Between a tracked robot and its removable snow blower swings an upright plate that carries the blower. From the robot's middle (x) and the ground (z): the hull's side walls leave x ±135 free. The plate hangs from two 6 mm lugs at x ±130, z 235, with tenons 16 mm high. The blower's flat back lies on its front face, but has a 154 mm hole at z 166; four 16 mm pins enter at (±100, 90) and (±100, 200). Two lift arms, 33 mm wide overall, push from behind between z 132 and 218, with up to 2.4 kN at the lower end. Above that, their hubs reach 2 mm past the plate's rear face; at z 113 the arms' eyes of 11 mm radius and the actuator's, on a pin 44 mm long, pass right through. Locking tabs slide behind on M5 shoulder screws at (±100, 130) and (±100, 160). Yearly quantity: 3,000.

The arms push where the blower's back has its hole, so the plate must bridge 154 mm there: 2,400 N × 154 mm / 4 = 92 N m. Between the openings above and below, 97 mm of height remains. At 5 mm thick the stress is 92,400 / (97 × 5² / 6) = 229 MPa, just under S235's 235 MPa. That happens only when the actuator stalls. At 4 mm it would yield.

The plate is laser-cut, tapped and welded to its lugs, then powder-coated. It is 268 mm wide, 1 mm clear of the hull on each side.

The pin holes are 16.8 mm, to allow for welding error and paint. Below a wide cut-out in the top edge, a 34 mm notch down to z 224 clears the arms' hubs and keeps the arms central. A window of 48.8 × 28 mm lets the eyes and their pin through. Open slots at the sides place the lugs.

CAD program (build123d, mm):

```python
"""Lift plate, drawn lying on its front face: x runs from the robot's middle, y is the brief's z (height above the ground), and z runs to the plate's rear."""

from build123d import *

SIDES = (-1, 1)
AXLE_Z = 113
HULL_X = 139
HULL_T = 4
HULL_IN = HULL_X - HULL_T
PIVOT_Z = 235
LUG_T = 6
CLEVIS = 10.5
TENON_W, TENON_PLAY, PIVOT_PLAY = 16, 0.2, 0.8  # the lugs stand in slots for welding; end play on each side of the lift frame
ARM_EYE_R = 11
LIFT_T = 5
LIFT_X = 134
LIFT_Z = (62, 280)
COUPLING_X = 100
COUPLING_Z = (90, 200)
COUPLING_D = 16
TAB_W = 34
TAB_GUIDES = (130, 160)
COUPLING_PLAY = 0.8


def both(half):
    """A symmetric outline from its right half."""
    return [*half, *[(-x, y) for x, y in reversed(half)]]


def outline(points, inset=0.0, r=0.0):
    """A polygon's face, moved in by inset, with rounded corners."""
    corners = [Vector(*p) for p in points]
    if sum(a.cross(b).Z for a, b in zip(corners, corners[1:] + corners[:1])) < 0:
        corners.reverse()
    moved = []
    for k, corner in enumerate(corners):
        a, b = (Vector(0, 0, 1).cross(v.normalized()) for v in (corner - corners[k - 1], corners[(k + 1) % len(corners)] - corner))
        moved.append(corner + (a + b) * (inset / (1 + a.dot(b))))
    face = Face(Wire.make_polygon(moved))
    return face.fillet_2d(r, face.vertices()) if r else face


def coupling_points():
    return [(s * COUPLING_X, z) for s in SIDES for z in COUPLING_Z]


def guide_points():
    return [(s * COUPLING_X, z) for s in SIDES for z in TAB_GUIDES]


CLEVIS_GRIP = 2 * (CLEVIS + LUG_T + 1) + 0.8
PIVOT_LUG_X = HULL_IN - 1 - PIVOT_PLAY

with BuildPart() as plate:
    with BuildSketch():
        add(outline(both([(LIFT_X, LIFT_Z[1]), (LIFT_X, LIFT_Z[0])]), r=10))
        with Locations(*coupling_points()):
            Circle((COUPLING_D + COUPLING_PLAY) / 2, mode=Mode.SUBTRACT)
        with Locations(*guide_points()):
            Circle(2.5, mode=Mode.SUBTRACT)  # M5
        with Locations((0, LIFT_Z[1])):
            RectangleRounded(2 * COUPLING_X - TAB_W - 2, 74, 10, mode=Mode.SUBTRACT)
            RectangleRounded(2 * (CLEVIS + LUG_T) + 1, 2 * (LIFT_Z[1] - PIVOT_Z + ARM_EYE_R), 2, mode=Mode.SUBTRACT)  # it keeps the lift arms in the middle
        with Locations((0, AXLE_Z)):
            RectangleRounded(CLEVIS_GRIP + 13, 2 * ARM_EYE_R + 6, 4, mode=Mode.SUBTRACT)  # for the actuator's eye and pin
        with Locations(*[(s * PIVOT_LUG_X, PIVOT_Z) for s in SIDES]):
            Rectangle(2 * LUG_T + TENON_PLAY, TENON_W + TENON_PLAY, mode=Mode.SUBTRACT)
    extrude(amount=LIFT_T)

result = plate.part
```
